Four levers side by side, one for each finger of a hand exoskeleton, swing on one common rod.

- The levers are 8 mm wide with 4.3 mm bores. Their middles lie 12 and 36 mm to each side of the rod's middle.
- At each end the rod is clamped to a side link by an M2.5 × 8 screw through 3 mm of link. The links' inner faces are 84 mm apart.
- The links are cranked outward and swing freely on pivots whose middles are 111 mm apart; the pivots take no bending.
- With one finger blocked, its lever alone presses on the rod, square to it, with up to 125 N at an inner lever and 160 N at an outer one.
- The levers rock slowly on the rod, unlubricated, indoors near the skin.
- 30 a year are needed.

The links are clamped to the rod, so it bends as if it reached from pivot to pivot. The worst lever is one of the inner pair, 43.5 mm from one pivot and 67.5 mm from the other: 125 × 43.5 × 67.5 / 111 = 3,310 Nmm. The bores allow 4 mm, and on that the stress is 3,310 / 6.28 = 527 MPa. Soft stainless such as 303 would stay bent. Grade 420 can be hardened far above that, resists rust near the skin, and gives the levers a hard surface to rock on.

The joints at the rod's ends don't hold. A blocked outer lever loads the nearer pivot with 160 × 91.5 / 111 = 132 N, 13.5 mm outside the rod's end, so the joint there must take 132 × 13.5 = 1,780 Nmm. Even if the end bore on its very edge, 1.8 mm from the middle, the screw would have to pull with 1,780 / 1.8 = 990 N. The end meets the link only on a ring from 2.9 to 3.6 mm across, or 3.57 mm², and 990 N over all of it is 277 MPa; the links' aluminium, 5052-H32, yields at some 190 MPa. The link is crushed, and the screw bends. A hard steel washer between them would spare the link, but not the screw. Such a ring stays closed only while the push on it is centred within (1.8² + 1.45²) / (4 × 1.8) = 0.74 mm of the middle, so the screw would have to pull with 1,780 / 0.74 = 2,400 N, and an M2.5 of class 8.8 bears 1,970 N. Nor can both ends be made wider, as the levers slide on over one of them.

No sure cure was found within the brief's 84 mm and its clamped ends, so the choice is the lead engineer's, and no rod should be made before it. The proposal is straight links, 3 mm thick, with 4.1 mm bores and their inner faces 108 mm apart, and a rod of 114.5 mm that passes through them; brief, links and rod must change together. Each link would then carry the rod in line with its pivot, so the screws would take no bending: 132 N on 4 × 3 mm of bore is 11 MPa. An M2.5 × 6 screw with a 0.5 mm washer at each end would only keep the link on. The rod's own bending would stay the same.

The rod is 84 mm long, with 0.2 mm chamfers. Each end is tapped M2.5, 6.5 mm deep in an 8 mm hole; the screw reaches in 5 mm. The outer levers end 2 mm short of the links, so they don't rub. The 0.3 mm of play in the bores lets the levers turn freely.

The part in build123d (millimetres):

```python
"""Top rod."""

from build123d import *

PITCH = {2: 0.4, 2.5: 0.45, 3: 0.5, 4: 0.7, 7: 0.75, 16: 1, 38: 0.75}
ROD_D = 4
ROD_THREAD = (2.5, 6.5, 8)
E_CLIP = (3.2, 7, 0.6)
TOP_ROD_HALF = 42


def polygon(points, corner=0):
    turning = sum(a[0] * b[1] - a[1] * b[0] for a, b in zip(points, points[1:] + points[:1]))
    with BuildSketch() as sketch:
        Polygon(*(points if turning > 0 else points[::-1]), align=None)
        if corner:
            fillet(sketch.vertices(), corner)
    return sketch.sketch


def turned(profile, mode=Mode.ADD):
    """Revolves corners (radius, z) about the z axis."""
    revolve(Plane.XZ.location * polygon(profile), Axis.Z, mode=mode)


def blind_threads(d, points, face, thread, drilled, way=-1):
    """Tapped holes that end in the drill's point."""
    core = d - PITCH[d]
    for x, y in points:
        depths = [(0, 0), (d / 2, 0), (d / 2, thread), (core / 2, thread), (core / 2, drilled), (0, drilled + 0.3 * core)]
        revolve(Pos(x, y) * Plane.XZ.location * polygon([(r, face + way * z) for r, z in depths]), Axis((x, y, 0), (0, 0, 1)), mode=Mode.SUBTRACT)


half = TOP_ROD_HALF
groove = None

r, (size, thread, drilled) = ROD_D / 2, ROD_THREAD
with BuildPart() as rod:
    turned([(0, -half), (r - 0.2, -half), (r, 0.2 - half), (r, half - 0.2), (r - 0.2, half), (0, half)])
    for end in (-1, 1):
        blind_threads(size, [(0, 0)], end * half, thread, drilled, -end)
    if groove:
        turned([(E_CLIP[0] / 2, groove[0]), (ROD_D, groove[0]), (ROD_D, groove[1]), (E_CLIP[0] / 2, groove[1])], Mode.SUBTRACT)

result = rod.part
```
